Requirements for the worm that aims a fire monitor:

- Turns a bronze wheel of 60 teeth, module 1.5, face 12 mm, pitch radius 45.2, at a centre distance of 54.2 mm; ratio 60:1.
- The nozzle must stay put when the motor is off, without a brake.
- Runs in two 6901 bearings (12 x 24 x 6), whose inner faces are 50 mm apart, evenly about the wheel's middle. It goes in through a 24 mm bore.
- Motor: 1 N m and 240 rpm, 2 N m at peak. Its 8 mm D-shaft enters from one end, up to 16.5 mm from the middle, and must be locked against slipping.
- The wheel pushes it along its axis with 531 N rated, 1.06 kN at peak.
- Works in grease, with splashes of water.

Holding without a brake asks for a flat helix. One start on a pitch diameter of 18 gives a lead angle of atan(1.5/18) = 4.8°. Greased steel on bronze has a friction angle near 7°, so the wheel can't drive the worm back.

The thread is 21 mm outside, which passes the 24 mm bore. It takes up the middle 26 mm, with its ends chamfered down to 14 mm necks. The necks' shoulders carry the axial push into the bearings, on 12 mm seats at both ends.

The motor shaft fits straight into an 8 mm socket, 17 deep, so no coupling is needed. The socket ends 1 mm before the thread begins, and a cross hole for an M4 set screw meets the shaft's flat. The wall at the bearing seat is 2 mm.

It is turned from 420 stainless, which resists splashes and can be hardened. The helix is induction hardened against wear, and the seats are ground.

The part in CadQuery (millimetres):

```python
"""Worm."""

from math import atan, cos, degrees, pi, radians, tan
import cadquery as cq

MODULE = 1.5
PRESSURE_ANGLE = 20
BACKLASH = 0.06
WORM_PITCH_D = 18
WORM_HALF = 13
LEAD_ANGLE = degrees(atan(MODULE / WORM_PITCH_D))
WORM_LEAD = pi * MODULE / cos(radians(LEAD_ANGLE))
WORM_D, WORM_ROOT_D = WORM_PITCH_D + 2 * MODULE, WORM_PITCH_D - 2.5 * MODULE
WORM_ROOT_W = WORM_LEAD / 2 + BACKLASH - 2.5 * MODULE * tan(radians(PRESSURE_ANGLE))
WORM_SPAN, WORM_END = 25, 31  # half lengths: between and over its two 6901 bearings
WORM_NECK = 14
WORM_FULL = WORM_HALF - (WORM_D - WORM_NECK) / 2  # beyond it the thread's ends are chamfered to the root
WORM_SEAT_D = 12
EDGE = 0.4
WORM_SOCKET_D, WORM_SOCKET_L, WORM_SET_Z = 8, 17, -20.5


def make_worm():
    seat, neck = WORM_SEAT_D / 2, WORM_NECK / 2
    # upper half of the turned outline, (radius, z) from the middle to the end
    upper = [
        (WORM_D / 2, WORM_FULL),
        (neck, WORM_HALF),
        (neck, WORM_SPAN - EDGE),
        (neck - EDGE, WORM_SPAN),
        (seat, WORM_SPAN),
        (seat, WORM_END - EDGE),
        (seat - EDGE, WORM_END),
        (0, WORM_END),
    ]
    lower = [(r, -z) for r, z in reversed(upper)]
    worm = (
        cq.Workplane("XZ")
        .polyline(lower + upper)
        .close()
        .revolve(360, (0, 0, 0), (0, 1, 0))
        .rotate((0, 0, 0), (0, 0, 1), 45)
    )

    root, rim = WORM_ROOT_D / 2, WORM_D / 2 + 0.2
    flare = (rim - root) * tan(radians(PRESSURE_ANGLE))
    helix = cq.Wire.makeHelix(WORM_LEAD, WORM_LEAD, WORM_PITCH_D / 2)
    turn = (
        cq.Workplane("XZ")
        .polyline([
            (root, -WORM_ROOT_W / 2),
            (rim, -WORM_ROOT_W / 2 - flare),
            (rim, WORM_ROOT_W / 2 + flare),
            (root, WORM_ROOT_W / 2),
        ])
        .close()
        .sweep(helix, isFrenet=True, transition="transformed")
    )
    for k in range(-4, 4):
        worm = worm.cut(turn.translate((0, 0, k * WORM_LEAD)))

    socket = cq.Workplane("XY", origin=(0, 0, -WORM_END)).circle(WORM_SOCKET_D / 2).extrude(WORM_SOCKET_L)
    set_screw = cq.Workplane("XZ", origin=(0, 0, WORM_SET_Z)).circle(4 / 2).extrude(-8)
    return worm.cut(socket).cut(set_screw)


result = make_worm()
```
